A heavy upright ram slides at up to 9 m/min on two flat back faces of its cast-iron saddle, and each face needs a lining of low friction. A face is 112 mm wide and 1,350 mm high, the ram's ground way covers 110 mm of that width, and 2 mm is left between them. Oil comes out of a 6 mm hole, 55 mm below the top edge. Measured from the liner's upright middle line, that hole is 25 mm to the right on one face and 25 mm to the left on the other. Cutting forces, and the ram's weight, which hangs in front of its lift, press up to 8 kN on the lowest half metre or so. Sixty linings a year are needed, and they mustn't come loose in oil and coolant.

PTFE starts to slide without a jerk, which bare iron on iron does not. I cut the liner from 2 mm strip that is sold with one side etched for bonding, since nothing sticks to plain PTFE. It is 100 × 1,350 mm, so it covers the face's full height. 8 kN over its lowest 560 mm is about 0.15 MPa.

Two-part slideway epoxy, which withstands oil and coolant once it has set, holds it on roughened, degreased iron. The liner alone fills the 2 mm, and the glue adds about 0.1 mm, which is too much for the ram's way. I use that 0.1 mm as stock for scraping, since a thinner strip would leave nothing to scrape true. Once the glue has set, and before the ram goes in, the lining is scraped down until it stands 2 mm off the iron. About 1.9 mm of PTFE is left, with slot and groove as deep.

The oil hole is on opposite sides on the two faces. A cross slot 80 mm long and 8 mm wide meets it either way, so both faces take the same piece.

From the slot a groove zigzags down, 30 mm to each side, in steps of 100 mm. It is 6 mm wide measured level, and 5.1 mm square to its run. The moving way passes over it and is wetted across most of its width. Slot and groove are cut right through, which one flat cut can do, and both end inside the liner, so that the oil isn't simply let out at an edge.

The model, in FreeCAD:

```python
"""Way liner. Its slot takes the oil, and its groove spreads it down the way.

Origin: the middle of its glued back, with y up and z toward the ram. SADDLE_BOTTOM, SADDLE_TOP and OIL_BORE_Z are heights from the floor.
"""

import FreeCAD as App
import Part
from FreeCAD import Vector

Z = Vector(0, 0, 1)
SIDES = (1, -1)
SADDLE_BOTTOM = 2530
SADDLE_TOP = 3880
WAY_Z = (SADDLE_BOTTOM, SADDLE_TOP)
LINER = 2  # the strip as glued on; it is then scraped to stand 2 off the iron, glue included
OIL_BORE_Z = 3825
OIL_SLOT = (80, 8)
OIL_GROOVE = (6, 100)


def round_corners(solid, r):
    """Rounds the edges that run along z."""
    return solid.makeFillet(r, [e for e in solid.Edges if e.BoundBox.ZLength > LINER / 2])


def slot(x, y, length, width):
    r = width / 2
    a = length / 2 - r
    wire = Part.Wire([
        Part.LineSegment(Vector(x - a, y - r, 0), Vector(x + a, y - r, 0)).toShape(),
        Part.Arc(Vector(x + a, y - r, 0), Vector(x + a + r, y, 0), Vector(x + a, y + r, 0)).toShape(),
        Part.LineSegment(Vector(x + a, y + r, 0), Vector(x - a, y + r, 0)).toShape(),
        Part.Arc(Vector(x - a, y + r, 0), Vector(x - a - r, y, 0), Vector(x - a, y - r, 0)).toShape(),
    ])
    return Part.Face(wire).extrude(Z * LINER)


WAY_MID = sum(WAY_Z) / 2


def plate(size, r):
    return round_corners(Part.makeBox(*size, Vector(-size[0] / 2, -size[1] / 2, 0)), r)


WAY_LINER = (100, WAY_Z[1] - WAY_Z[0], LINER)


def zigzag(ys, swing):
    """An oil groove that wanders across a liner."""
    middle = [((-1) ** k * swing, y) for k, y in enumerate(ys)]
    points = [Vector(x + s * OIL_GROOVE[0] / 2, y, 0) for s in SIDES for x, y in middle[::s]]
    face = Part.Face(Part.makePolygon(points + points[:1]))
    return round_corners(face.extrude(Z * LINER), 1.5)


top = OIL_BORE_Z - WAY_MID
liner = plate(WAY_LINER, 3)
liner = liner.cut(slot(0, top, *OIL_SLOT))
liner = liner.cut(zigzag([top - k * OIL_GROOVE[1] for k in range(13)], 30))

result = liner
Part.show(result)
```
